- Turns a leaning cone round a tube's mouth and presses it down, in a hand flaring tool.
- Datum: the cone's tip, on the spindle's axis.
- Cone axis: leans 8°. Along it, needle cups 14 outside × 10 long from 15.2 and 12 × 8 from 29.2; a 4.5 mm thrust ball centred at 36.3; the cone's back at 14.6.
- A 2 × 20 pin crosses at 26.4, 5.4 from the cone's axis on the side away from the lean, and keeps the cone in.
- The spindle turns and slides in a needle bearing of 25 mm bore.
- Thrust bearing 10 × 18 × 5.5 at height 40; above it disc springs (bore 8.2) and a sleeve (bore 8.1).
- Handle: bore 8, 3 mm cross pin at 88.3, 45° from the lean, top below 93.
- Loads: 1.5 kN down, 1.5 kN sideways at the tip, 6 N·m.
- Needed: 8,000 a year.

One piece has to be a bearing journal outside and a slanted bearing housing inside. The head is Ø25 to suit its needle bearing, and the slanted seats leave 1.3 mm of wall at the thinnest place. I turn it from 16MnCr5, bore the seats on the slant, then case harden and grind, so needles can run on the head itself.

The head's lower face is cut square to the cone's axis at 15.2, 0.6 mm behind the cone. Its edge has a 30° lead-out for the needles. Both seats run deeper than their cups, which gives the grinding wheel run-out, and the retaining pin crosses in the gap between the cups. Its hole opens square to the side load, where the outer needles carry nothing. A Ø4.763 cup takes the thrust ball.

Above the head a Ø9.98 step seats the thrust bearing, and a Ø7.96 shank runs up to 92.5. At the handle's pin hole 6 N·m gives about 90 MPa in torsion.

The model, in CadQuery:

```python
"""Spindle. Origin: the cone's tip. The cone leans toward +x."""

from math import cos, radians, sin, tan
import cadquery as cq

head_bearing = (25, 32, 16)  # HK 2516: bore, outside, width
collar_top = 88
lean = 8
tip_z = 11
root_r = 0.4
ball_d = 4.5
ball_at = 36.3
groove_at = 26.4
cone_pin, cone_pin_x = (2, 1.2, 20), -5.4  # ISO 8752; it lies clear in a groove round the cone's stem
head_d, head_top, head_chamfer = head_bearing[0], 40, 0.8  # h5
step_d, step_l = 9.98, 5  # seat of the thrust bearing
shank_d, shank_top, shank_chamfer = 7.96, 92.5, 0.5
centre_d, centre_l = 2.1, 1.8  # centre hole for turning and grinding
undercut_d, undercut_l = 9.5, 0.8
head_face = 15.2
front_floor = 28.2
rear_floor = 37.6
front_seat_d, rear_seat_d = 13.985, 11.985  # 14 N6 and 12 N6
face_d, seat_lead, lead_angle = 24.2, 0.3, 30  # lead-out of the raceway, lead-in of the seats
face_x = -head_face * tan(radians(lean))
cup_d = 4.763  # the thrust ball spins in it
pin_turn, pin_sink = 45, 0.5  # from the cone's lean to the handle's wings, which lie square to its pin; countersinks of the pin holes
handle_pin = (3, 1.8, 28)
pin_z = 11.3
across = cq.Location((0, 0, 0), (1, 0, 0), 90)
in_groove = cq.Location((0, 0, 0), (0, 1, 0), lean) * cq.Location((cone_pin_x, 0, groove_at)) * across
in_shank = cq.Location((0, 0, collar_top + pin_z - tip_z), (0, 0, 1), pin_turn) * across

head, step, shank, undercut = head_d / 2, step_d / 2, shank_d / 2, undercut_d / 2
front, rear, step_top = front_seat_d / 2, rear_seat_d / 2, head_top + step_l
leaning = cq.Plane(origin=(0, 0, 0), xDir=(cos(radians(lean)), 0, -sin(radians(lean))), normal=(0, -1, 0))
steep = 1 / tan(radians(lead_angle))

spindle = (
    cq.Workplane("XZ")
    .moveTo(0, 0)
    .lineTo(head, 0)
    .lineTo(head, head_top - head_chamfer)
    .lineTo(head - head_chamfer, head_top)
    .lineTo(undercut, head_top)
    .lineTo(undercut, head_top + undercut_l)
    .lineTo(step, head_top + undercut_l)
    .lineTo(step, step_top)
    .lineTo(shank + root_r, step_top)
    .tangentArcPoint((shank, step_top + root_r), relative=False)
    .lineTo(shank, shank_top - shank_chamfer)
    .lineTo(shank - shank_chamfer, shank_top)
    .lineTo(centre_d / 2, shank_top)
    .lineTo(0, shank_top - centre_l)
    .close()
    .revolve(360, (0, 0, 0), (0, 1, 0))
)

# Slanted face, with the raceway's lead-out round it
face = (
    cq.Workplane(leaning)
    .center(face_x, head_face)
    .polyline([(0, -head_d), (face_d, -head_d), (face_d, steep * face_d / 2), (face_d / 2, 0), (0, 0)])
    .close()
    .revolve(360, (0, 0, 0), (0, 1, 0))
)
spindle = spindle.cut(face)

# Seats of the cone's bearings, each deeper than its cup for the wheel's run-out, and the ball's cup
seats = (
    cq.Workplane(leaning)
    .polyline([
        (0, 0), (front + seat_lead, 0), (front + seat_lead, head_face), (front, head_face + steep * seat_lead),
        (front, front_floor), (rear + seat_lead, front_floor), (rear, front_floor + steep * seat_lead),
        (rear, rear_floor), (0, rear_floor),
    ])
    .close()
    .revolve(360, (0, 0, 0), (0, 1, 0))
)
cup = cq.Workplane(leaning).center(0, ball_at + (ball_d - cup_d) / 2).sphere(cup_d / 2)
spindle = spindle.cut(seats).cut(cup)

# Pin holes; the cone pin's opens square to the side load, where the needles carry nothing
for place, mouth, pin in ((in_groove, head, cone_pin), (in_shank, shank, handle_pin)):
    for turn in (0, 180):
        opening = cq.Plane(place * cq.Location((0, 0, 0), (1, 0, 0), turn) * cq.Location((0, 0, mouth)))
        spindle = spindle.copyWorkplane(cq.Workplane(opening)).cskHole(pin[0], pin[0] + 2 * pin_sink, 90)

result = spindle
```
